Design the ear that holds a one-unit rack box at each side, 20,000 a year. Take as datum the point at mid-height where the box's side meets the front of the rack's rail. The ear bolts to that side by M4 studs 12 and 35 mm back, 10 mm above and below the datum, and to the rail by M6 screws 16.05 mm out, 15.875 mm above and below. Its finished tip lies 24.8 mm out, paint included (0.08 mm a face, also on the box's side). An M3 locking screw, 16.05 mm out at mid-height, must find a thread here. A drawer stop 4 mm high slides along the box's side at mid-height, up to 2 mm proud, from behind the ear to 8 mm behind the rail. The full box weighs 42 N, centred 125 mm behind the rails; a 150 N yank forward may reach one ear. Height limit: 44 mm.

Each ear carries half of 42 N × 125 mm, about 2.6 Nm, as a pair of 83 N forces at the rack screws. From screw to bend is 12 mm, so half the 43 mm height in 2 mm steel sees about 70 MPa. A 150 N yank puts 75 N on each screw, and even on top of the weight that makes only about 130 MPa. Two millimetres also gives the M3 screw four threads. I choose DC01 from a progressive die with one tapping station, then powder coat with the thread masked.

The piece is a plain angle with a leg 45 mm long, symmetric about mid-height, so one die serves both sides.

The rack slots are 13 by 7 mm, which takes up the spread of rails and paint. A slot 7 mm high, open at the leg's rear end, lets the drawer stop run in. It ends 6.5 mm behind the rail, 1.5 mm beyond the stop's last position. The bare tip is 24.56 mm out, three coats short of the finished size.

The part in FreeCAD (millimetres):

```python
"""Rack ear. Origin: middle height, where the housing's side meets the plane of the rail. Turned over for the other side."""

import FreeCAD as App
import Part
from FreeCAD import Vector

T_EAR = 2
COAT = 0.08  # powder on each face; the steel is drawn bare
CORNER_R = 2
M3 = 3
M4_CLEAR = 4.5
WIDTH, HEIGHT = 433, 43
DEPTH = 250
SIDE_X = WIDTH / 2
RACK_W, RACK_HOLES_X, RACK_HOLES_Z, RACK_SLOT = 482.6, 465.1, 31.75, (13, 7)
EAR_X = RACK_W / 2 - 3 * COAT  # bare tip; the coats on housing, leg and tip make up the rack face
EAR_LEG, FACE_Y = 43, DEPTH + 1  # the front plate shuts against the ears' faces, just ahead of the housing
EAR_Y = FACE_Y - T_EAR
EAR_STUDS = [(y, z) for y in (-12, -35) for z in (-10, 10)]  # from the rack's rail and the middle height
STROKE = 175
LATCH_Y = 14
NOSE_AT = 52
NOSE_W = 4
NOSE_PLAY = 1.5
SLOT_W = NOSE_W + 2 * NOSE_PLAY
SLOT_Y1 = LATCH_Y + NOSE_AT + STROKE
EAR_SLOT_END = SLOT_Y1 + NOSE_PLAY - EAR_Y
LOCK_X = RACK_HOLES_X / 2
SIDES = (-1, 1)


def edges_at(shape, *middles):
    """The straight edges with these middles."""
    return [e for e in shape.Edges if any(e.CenterOfMass.distanceToPoint(m) < 1e-4 for m in middles)]


def rack_slot(x, z):
    """A rack slot's cutter, centred on x and z."""
    length, width = RACK_SLOT
    r = width / 2
    a = length / 2 - r
    wire = Part.Wire([
        Part.LineSegment(Vector(x - a, 0, z - r), Vector(x + a, 0, z - r)).toShape(),
        Part.Arc(Vector(x + a, 0, z - r), Vector(x + a + r, 0, z), Vector(x + a, 0, z + r)).toShape(),
        Part.LineSegment(Vector(x + a, 0, z + r), Vector(x - a, 0, z + r)).toShape(),
        Part.Arc(Vector(x - a, 0, z + r), Vector(x - a - r, 0, z), Vector(x - a, 0, z - r)).toShape(),
    ])
    return Part.Face(wire).extrude(Vector(0, T_EAR, 0))


reach = EAR_X - SIDE_X
outline = [(0, -EAR_LEG), (T_EAR, -EAR_LEG), (T_EAR, 0), (reach, 0), (reach, T_EAR), (0, T_EAR), (0, -EAR_LEG)]
profile = Part.makePolygon([Vector(x, y, -HEIGHT / 2) for x, y in outline])
ear = Part.Face(profile).extrude(Vector(0, 0, HEIGHT))
# The bend: inside radius T_EAR, outside radius 2 * T_EAR
ear = ear.makeFillet(T_EAR, edges_at(ear, Vector(T_EAR, 0, 0)))
ear = ear.makeFillet(2 * T_EAR, edges_at(ear, Vector(0, T_EAR, 0)))
corners = [Vector(reach, T_EAR / 2, s * HEIGHT / 2) for s in SIDES]
corners += [Vector(T_EAR / 2, -EAR_LEG, s * HEIGHT / 2) for s in SIDES]
ear = ear.makeFillet(CORNER_R, edges_at(ear, *corners))

# Rack slots, and between them the thumb screw's thread
rack_slots = [rack_slot(RACK_HOLES_X / 2 - SIDE_X, s * RACK_HOLES_Z / 2) for s in SIDES]
thread = Part.makeCylinder(M3 / 2, T_EAR, Vector(LOCK_X - SIDE_X, 0, 0), Vector(0, 1, 0))

# Stud holes, and a slot that the latch's nose runs into
stud_holes = [Part.makeCylinder(M4_CLEAR / 2, T_EAR, Vector(0, y, z), Vector(1, 0, 0)) for y, z in EAR_STUDS]
nose_slot = Part.makeBox(T_EAR, EAR_LEG, SLOT_W, Vector(0, EAR_SLOT_END - EAR_LEG, -SLOT_W / 2))

result = ear.cut(rack_slots + [thread] + stud_holes + [nose_slot]).removeSplitter()
Part.show(result)
```
